- Turns once a day, clockwise seen from its driving plate, and works a snap switch by sliding 2 mm toward a dial at the set time.
- Datum: its 3 mm shaft, and the tops of the dial's tracks.
- Three tracks, at 12, 15 and 18 mm radius, are 2 mm high. Each has one notch, a third of a turn clockwise of the next smaller track's, with a vertical step, a floor 10 degrees long and a ramp out over the next 30 degrees of turn. The dial itself turns anticlockwise only.
- Driven by a plate 1.5 mm thick, 16 mm from the track tops, with two 3.2 mm holes at 7 mm radius.
- A coil spring, 5.7 mm inside and 12 mm long when the cam is lifted, presses it on the tracks with 1.6 N.
- Switch plunger: 1 N, 4 mm from the track tops when lifted. Its farthest corner is 21.8 mm from the axis.
- A shelf lies 24 mm from the axis.
- Dry running on acetal; 50,000 a year.

One nose would let the cam tilt, and three on a single track would drop three times a day. So each of three noses has its own track, a third of a turn apart, and all find their notches together only once a day. They are 2.5 mm high, which keeps the disc 0.5 mm off the tracks after the 2 mm drop. One side is upright for a sharp fall, the other sloped for the ramp.

The disc is 45 mm across, to cover the plunger's far corner and clear the shelf. A hub brings the bore to 9.5 mm in length, so the plunger's off-centre push does not jam the cam. It also guides the spring.

Two pins slide in the driving plate. They are 15.5 mm long, so they still fill its thickness after the drop. Climbing out against 2.6 N takes about 21 mN m, or 1.5 N a pin, which bends them at only some 6 MPa. I mould it all in PA6, which runs dry on acetal.

CAD program (OpenSCAD, mm):

```openscad
// Cam. z = 0 is the disc's face toward the dial, 2.5 mm from the track tops when the cam is lifted; +z points away from the dial.

$fn = 96;

ROD = 3;
RUN = 0.2;
PIN_R = 7;  // the driving plate turns the cam by two pins, so that it slides freely under torque
PIN_D = 3;
GUIDE_D = 5.4;
DRIVER_T = 1.5;
SPRING_L = 12;  // fitted length
TRACKS = [12, 15, 18];  // three noses, each on its own track, drop off a step together once a day
LIFT = 2;
NOSE = 2.5;
CAM_R = 22.5;
CAM_T = 1.5;
CAM_L = 9.5;
EPS = 0.01;

// Revolves an outline of (radius, z) about the z axis.
module turned(outline) {
    rotate_extrude() polygon(outline);
}

// A boss that stands on z0, with 1 degree of draft.
module hub(z0, z1, d) {
    turned([
        [0, z0 - EPS], [d / 2, z0 - EPS], [d / 2, z0],
        [d / 2 - (z1 - z0) * tan(1), z1], [0, z1]
    ]);
}

// The two pins whose tips pass through the driving plate.
module pins(z, length) {
    root_r = PIN_D / 2 + length * tan(0.6);
    for (y = [PIN_R, -PIN_R])
        translate([0, y, 0])
            turned([
                [0, z - EPS], [root_r, z - EPS], [root_r, z],
                [PIN_D / 2, z + length], [0, z + length]
            ]);
}

// A nose under the disc, with one steep side and one ramp.
module nose(track_r) {
    translate([track_r, 0, 0])
        rotate([90, 0, 90])
            linear_extrude(2 * 1.3, center = true)
                polygon([[0, EPS], [-2.2, EPS], [-2.2, 0], [-0.9, -NOSE], [0, -NOSE]]);
}

module cam() {
    difference() {
        union() {
            cylinder(h = CAM_T, r = CAM_R, $fn = 192);
            hub(CAM_T, CAM_L, GUIDE_D);
            pins(CAM_T, SPRING_L + DRIVER_T + LIFT);
            for (k = [0 : len(TRACKS) - 1])
                rotate(-k * 360 / len(TRACKS)) nose(TRACKS[k]);
        }
        translate([0, 0, -EPS])
            cylinder(h = CAM_L + 2 * EPS, d = ROD + RUN);
    }
}

cam();
```
